Two of these, one in each leg of a yoke, carry the pivots on which a robot's head nods. Datum is the leg's inner face, with outward positive.

The leg is 4 mm thick and has a reamed 20 mm bore, with three 3.4 mm holes on a 13.5 mm radius at 90, 210 and 330 degrees. M3 x 8 screws come from outside. The ball bearing is 8 x 16 x 5 mm and must slide in by hand, as a spring washer takes up the end play. On one side a 1 mm shim and that washer, 1 mm when pressed, lie under the bearing. On the other side an angle sensor board screws on from inside, with three M3 screws on the same radius at 30, 150 and 270 degrees. It reads the end of the 8 mm pivot.

A turning nut begins at 12 mm. Radial load is up to 330 N. Quantity 3,000 a year, indoors.

One housing can suit both legs if it has room for the washers and threads for the sensor, so I make a single turned part in aluminium 6061-T6.

A 34 mm flange, 5 mm thick, lies against the inside of the leg. A 19.96 mm spigot passes through the reamed bore, so the leg centres the housing, not the screws. The spigot ends at 11 mm, 1 mm short of the nut.

The bearing seat runs from 4 to 11 mm. Those 7 mm take the 5 mm bearing plus shim and spring washer on one side, and the bearing alone on the other. At 16.015 mm the seat lets the outer ring slide. The 14 mm bore behind it leaves a 1 mm shoulder for the outer ring, and lets the sensor see the pivot's end.

Six M3 threads in the flange serve both screw patterns. The wall round the bearing is 2 mm; 330 N over 16 x 5 mm is only 4 MPa.

The part in CadQuery (millimetres):

```python
"""Tilt bearing housing."""

import cadquery as cq

M3 = 3
HOUSING_PLAY = 0.03
LEAD_IN = 0.3  # chamfer on turned edges
YOKE_BORE = 20
TILT_BEARING, TILT_BEARING_Z = (8, 16, 5), 4  # 688
TILT_SEAT = TILT_BEARING[1] + HOUSING_PLAY / 2
TILT_FIX_R = 13.5

BOTTOM, TOP = -5, 11
FLANGE_R = 34 / 2
SPIGOT_R = (YOKE_BORE - 0.04) / 2
BORE_R = 14 / 2
SEAT_R = TILT_SEAT / 2

# half section of the turned piece, as (radius, z)
section = [
    # outside, going up
    (FLANGE_R - LEAD_IN, BOTTOM),
    (FLANGE_R, BOTTOM + LEAD_IN),
    (FLANGE_R, -LEAD_IN),
    (FLANGE_R - LEAD_IN, 0),
    (SPIGOT_R, 0),
    (SPIGOT_R, TOP - LEAD_IN),
    (SPIGOT_R - LEAD_IN, TOP),
    # bearing seat and bore, going down
    (SEAT_R + LEAD_IN, TOP),
    (SEAT_R, TOP - LEAD_IN),
    (SEAT_R, TILT_BEARING_Z),
    (BORE_R + LEAD_IN, TILT_BEARING_Z),
    (BORE_R, TILT_BEARING_Z - LEAD_IN),
    (BORE_R, BOTTOM + LEAD_IN),
    (BORE_R + LEAD_IN, BOTTOM),
]

housing = (
    cq.Workplane("XZ")
    .polyline(section)
    .close()
    .revolve(360, (0, 0, 0), (0, 1, 0))
    .faces("<Z")
    .workplane(origin=(0, 0, 0))
    .polarArray(TILT_FIX_R, 30, 360, 6)
    .hole(M3)
)

result = housing
```
